Design the upper half of a controller's case. A control board hangs beneath its roof, and a 94 x 82 mm keypad film is stuck on top.

Datum: middle of the top face, x across, y along.
- Case 106 x 100 mm; the lower half meets it 27.5 mm down. One large tool must serve both halves.
- End plates: M3 screws at x = ±48.5, 3.5 mm down.
- Displays 30 x 14 at (-23.5, 20.3) and (22.5, 20.3), and lamp bars 10.1 x 25.4 at (-37, -4.3) and (9, -4.3), rise to within 1 mm of the top face.
- Moving keys: 11.5 round at x = -13.6 and 32.4, y = 2.2 and -11.6; 14.3 x 11.7 with 1.2 mm corner radii at x = ±13.6 and ±32.4, y = -26.7.
- Clinched standoffs, 4.2 across: (±40.5, -37.5), (±40.5, 35), (-3, -4.7), (41, -4.7). M4 earth stud: (0, -37).
- A 99 x 25 mm rating label is stuck on one long side, centred on the seam between the halves.
- A 200 N lean on the roof, by a palm 60 mm wide.
- 3,000 a year.

An extruded 6063-T6 channel with a tongue on one rim and a groove in the other mates with a second length of itself, so one die makes both halves. The roof is then milled.

Display windows are 34 x 16 mm and lamp windows 12.5 x 28 mm, which leaves at least 1 mm along each side of a body. Key holes are 12.5 mm round and 15.5 x 13 mm. They are wider than the keys by 0.5 mm or more a side, so a pressed key never lands on the roof. Window corners have a 2.5 mm radius for the cutter, which narrows the gap there to 0.7 mm at a lamp bar and 0.3 mm at a square key.

The openings leave 43 mm of the roof's length at the worst line, 45 mm from one wall. There 200 N from a palm gives 3,530 N mm and 123 MPa in the 2 mm roof, below a yield of about 170 MPa. At a single point it would give 175 MPa.

The end screws run in channels open to the inside, tapped M3 for 9 mm.

The part in build123d (millimetres):

```python
"""Top shell."""

from math import cos, radians, sin
from build123d import *

WIDTH, HEIGHT, LENGTH, CORNER = 106, 55, 100, 3
FLUTE_HEIGHTS, FLUTE_R, FLUTE_DEPTH = (6, 9, 12), 1.5, 0.4
LAND, LAND_DEPTH = 26, 0.3  # recess for the label
WALL = 2
RIM, TONGUE, GROOVE = 3.9, (1.2, 1.4), (1.5, 1.6)  # seam behind the label
PORT_X, PORT_Z, PORT_BOSS, PORT_TOP = 48.5, 3.5, 3, 7  # screw channels
M3 = 3
M3_CORE = 2.5
TAP_DEPTH = 9
TAP_MOUTH = 3.8
CHANNELS = (-23, 23)
LAMP_X = -14
LAMP_Y = -4.3
KEY_X = 9.4
WINDOWS = [(x - 0.5, 20.3) for x in CHANNELS]
ROUND_KEYS = [(x + KEY_X, y) for x in CHANNELS for y in (2.2, -11.6)]
SQUARE_KEYS = [(x + side * KEY_X, -26.7) for x in CHANNELS for side in (-1, 1)]
LAMP_ROWS = [(x + LAMP_X, LAMP_Y) for x in CHANNELS]
DISPLAY_CUT, LAMP_CUT = (34, 16, 2.5), (12.5, 28, 2.5)  # in the roof
KEY_HOLE, KEY_CUT = 12.5, (15.5, 13, 2.5)  # in the roof, wider than the keys' rims
STANDOFF_D = 4.2
STANDOFF_X = 40.5
ROOF_STANDOFFS = [(x, y) for y in (-37.5, 35) for x in (-STANDOFF_X, STANDOFF_X)] + [(x, -4.7) for x in (-3, 41)]
ROOF_STUD = (0, -37)
M4 = 4
ABOVE = (Align.CENTER, Align.MIN)
BELOW = (Align.CENTER, Align.MAX)


def polar(r, angle):
    return r * cos(radians(angle)), r * sin(radians(angle))


def flute_centres(heights):
    return [(side * (WIDTH / 2 + FLUTE_R - FLUTE_DEPTH), z) for side in (-1, 1) for z in heights]


def shell_section():
    """A channel with a tongue on one rim and a groove in the other, so that it mates with itself."""
    outer, inner, seam = WIDTH / 2, WIDTH / 2 - WALL, HEIGHT / 2
    land, step, boss = outer - LAND_DEPTH, seam - LAND / 2, PORT_X - PORT_BOSS
    with BuildSketch() as section:
        Polygon((0, 0), (outer, 0), (outer, step - LAND_DEPTH), (land, step), (land, seam), (land - RIM, seam),
                (land - RIM, seam - 3), (inner, seam - 5.5), (inner, PORT_TOP), (boss, PORT_TOP), (boss, WALL), (0, WALL), align=None)
        fillet(section.vertices().sort_by_distance((outer, 0))[0], CORNER)
        fillet(section.vertices().sort_by_distance((boss, WALL))[0], 1)
        with Locations((PORT_X, PORT_Z)):
            Circle(M3_CORE / 2, mode=Mode.SUBTRACT)
            Polygon((0, 0), polar(5, 105), polar(6, 135), polar(5, 165), align=None, mode=Mode.SUBTRACT)
        mirror(about=Plane.YZ)
        with Locations(*flute_centres(FLUTE_HEIGHTS)):
            Circle(FLUTE_R, mode=Mode.SUBTRACT)
        with Locations((RIM / 2 - land, seam)):
            Rectangle(*TONGUE, align=ABOVE)
        fillet(section.vertices().group_by(Axis.Y)[-1], 0.4)
        with Locations((land - RIM / 2, seam)):
            Rectangle(*GROOVE, align=BELOW, mode=Mode.SUBTRACT)
    return section.sketch


def tapped_shell():
    with BuildPart() as shell:
        with BuildSketch(Plane.XZ):
            add(shell_section())
        extrude(amount=LENGTH / 2, both=True)
        with Locations(*[Location((x, end * LENGTH / 2, PORT_Z), (-90 * end, 0, 0)) for x in (-PORT_X, PORT_X) for end in (-1, 1)]):
            CounterSinkHole(M3 / 2, TAP_MOUTH / 2, TAP_DEPTH, 90)
    return shell.part


with BuildPart() as shell:
    add(tapped_shell(), rotation=(0, 180, 0))
    with BuildSketch():
        for places, window in ((WINDOWS, DISPLAY_CUT), (LAMP_ROWS, LAMP_CUT), (SQUARE_KEYS, KEY_CUT)):
            with Locations(*places):
                RectangleRounded(*window)
        with Locations(*ROUND_KEYS):
            Circle(KEY_HOLE / 2)
        with Locations(*ROOF_STANDOFFS):
            Circle(STANDOFF_D / 2)
        with Locations(ROOF_STUD):
            Circle(M4 / 2)
    extrude(amount=-WALL, mode=Mode.SUBTRACT)

result = shell.part
```
